A brass thermometer pocket screws into the cover of an oil-filled transformer. The joint under its flange must keep oil in and rain out.

- The cover's top is flat, with a 21 mm hole for the pocket's M20 thread.
- The pocket's flange is 37 mm in diameter and flat underneath. When tightened, it stands 1.6 mm above the cover.
- Right under the flange, the thread has a relief groove 4 mm wide and 17.7 mm in diameter.
- The seal is put on over the M20 thread before the pocket is screwed in.
- It needs about 20% squeeze.
- The oil beneath reaches 100 °C and the gas pressure 17 kPa. Outside it is -25 to 40 °C.
- One per transformer, 600 a year.

Both faces are flat and the pressure is low, so a plain flat ring is enough. It is die cut from 2 mm nitrile sheet, which stands mineral oil; the 1.6 mm gap squeezes it by 0.4 mm, or 20%.

The bore is 20 mm, so the ring slips over the M20 thread. Once seated, it lies round the relief groove, which lets it sit up to 1.15 mm off centre. The outside is 38 mm, half a millimetre past the flange all round, so the flange is backed by rubber right to its edge even if the ring sits 0.5 mm off centre. At the full 1.15 mm, up to 0.65 mm of the flange's edge is bare on one side.

The cover's hole takes away some of the lower face. From its edge at 10.5 mm radius to the flange's edge at 18.5 mm, 8 mm of rubber is still gripped between metal. With the ring fully off centre it is 7.35 mm at the narrowest, still ample for this pressure.

The part in CadQuery (millimetres):

```python
"""Pocket gasket."""

import cadquery as cq

THIN_SEAL = 2
POCKET_FLANGE_D = 37
POCKET_FOOT_THREAD_D = 20
outer = POCKET_FLANGE_D + 1
bore = POCKET_FOOT_THREAD_D
height = THIN_SEAL

result = cq.Workplane("XY").circle(outer / 2).circle(bore / 2).extrude(height)
```
